This hatch lies flush in the after deck of a submersible robot, keeps out 0.3 MPa of sea water and carries payloads of 45 kg; we need 20 a year. Its seat, 6 mm deep with x across and y aft, is a T: 136 wide from y 118 to 196 and 228 wide from there to 356, outer corners of radius 28 and inner ones of 10, with an 18 mm ledge that holds an O-ring and M4 threads at (±30, 124.5), (±61.5, 157), (±80, 202.5), (±107.5, 246), (±107.5, 306), (±81, 349.5) and (±27, 349.5). Payload pallets lie flat on it and use M6 screws at (±37.5, 195) and (±37.5, 295) and 6 mm dowels at (0, 195) and (0, 295), while leads and chains run from 20 mm below the deck.

A flush seat 6 mm deep sets the rim at 6 mm. Inside the ledge a 2 mm spigot makes the plate 8 thick, and I check that against the sea. Taking the opening as a full rectangle of 192 × 202 gives 0.31 × 0.30 × 192² / 8² = about 54 MPa, well inside 6061-T6. The piece is milled from plate and hard anodised, except in one countersink: that stays bare, so that its screw bonds the hatch to the hull and the hull's zinc anodes protect it.

Eight millimetres is too thin for a blind M6 thread, and a through hole would leak. So six bosses of 16 mm diameter reach 8 mm below the plate. The M6 drill goes 12.5 deep and leaves 3.5 mm of metal. The bosses end 16 mm below the deck, clear of the leads.

The M4 screws are countersunk, so that a pallet lies flat. The outer edge has 0.2 mm of play all round and finds the place, while the spigot has 0.4 mm and stays clear of the opening.

The model, in CadQuery:

```python
"""Drive hatch."""

import math
import cadquery as cq

SIDES = (1, -1)
COVER_R = 10
HATCH_HEAD, HATCH_TONGUE = (228, 196, 356), (136, 118)  # width, front and rear end; the tongue lies between the feet of two tube hoops that stand on the deck
HATCH_T = 6
HATCH_SPIGOT = 2
HATCH_LEDGE = 18
HATCH_SCREW_IN = 6.5
HATCH_PLAY = 0.2
HATCH_BOSS_D, HATCH_BOSS_H = 16, 10  # under the payload's blind holes
PAYLOAD_Y = 245
PAYLOAD_GRID = (75, 100)
DOWEL_D = 6
HOOP_LEG_Y = 157
METRIC = {3: (0.5, 2.5, 3.4, 6.5), 4: (0.7, 3.3, 4.5, 8), 5: (0.8, 4.2, 5.5, 9.5), 6: (1, 5, 6.6, 11),
          8: (1.25, 6.8, 9, 15), 10: (1.5, 8.5, 11, 18), 12: (1.5, 10.5, 13, 20), 16: (2, 14, 17, 26)}
COUNTERSINK = 2.24  # in diameters, ISO 10642


def corners(across, along):
    return [(i * across / 2, j * along / 2) for i in SIDES for j in SIDES]


def countersunk(part, points, size, depth):
    return part.pushPoints(points).cskHole(METRIC[size][2], COUNTERSINK * size, 90, depth)


def tapped(part, points, size, depth):
    """A blind thread, with its tap drill two pitches deeper."""
    pitch, tap_drill = METRIC[size][:2]
    return part.pushPoints(points).hole(size, depth).pushPoints(points).hole(tap_drill, depth + 2 * pitch)


def hatch_outline(inset, thickness, z=0):
    """The drive hatch's T, so far inside the edge of its seat."""
    (head_w, neck, rear), (tongue_w, front) = HATCH_HEAD, HATCH_TONGUE
    tongue, head = tongue_w / 2 - inset, head_w / 2 - inset
    half = [(tongue, front + inset), (tongue, neck + inset), (head, neck + inset), (head, rear - inset)]

    def at_neck(edge):
        return math.dist((abs(edge.Center().x), edge.Center().y), half[1]) < 1

    return (
        cq.Workplane("XY", origin=(0, 0, z))
        .polyline(half + [(-x, y) for x, y in half[::-1]]).close()
        .extrude(-thickness)
        .edges("|Z").filter(lambda e: not at_neck(e)).fillet(COVER_R + HATCH_LEDGE - inset)
        .edges("|Z").filter(at_neck).fillet(COVER_R + inset)
    )


HATCH_SCREWS = [(s * x, y) for s in SIDES for x, y in (
    (30, HATCH_TONGUE[1] + HATCH_SCREW_IN), (HATCH_TONGUE[0] / 2 - HATCH_SCREW_IN, HOOP_LEG_Y), (80, HATCH_HEAD[1] + HATCH_SCREW_IN),
    *[(HATCH_HEAD[0] / 2 - HATCH_SCREW_IN, y) for y in (246, 306)], *[(x, HATCH_HEAD[2] - HATCH_SCREW_IN) for x in (81, 27)])]
PAYLOAD_HOLES = [(x, PAYLOAD_Y + y) for x, y in corners(*PAYLOAD_GRID)]
DOWEL_HOLES = [(0, PAYLOAD_Y + s * PAYLOAD_GRID[1] / 2) for s in SIDES]

hatch = (
    hatch_outline(HATCH_PLAY, HATCH_T)
    .union(hatch_outline(HATCH_LEDGE + 2 * HATCH_PLAY, HATCH_SPIGOT, -HATCH_T))
    .pushPoints(PAYLOAD_HOLES + DOWEL_HOLES)
    .circle(HATCH_BOSS_D / 2)
    .extrude(-HATCH_T - HATCH_BOSS_H)
)
hatch = tapped(hatch, PAYLOAD_HOLES, 6, 10.5)
hatch = hatch.pushPoints(DOWEL_HOLES).hole(DOWEL_D, 10)
hatch = countersunk(hatch, HATCH_SCREWS, 4, HATCH_T)

result = hatch
```
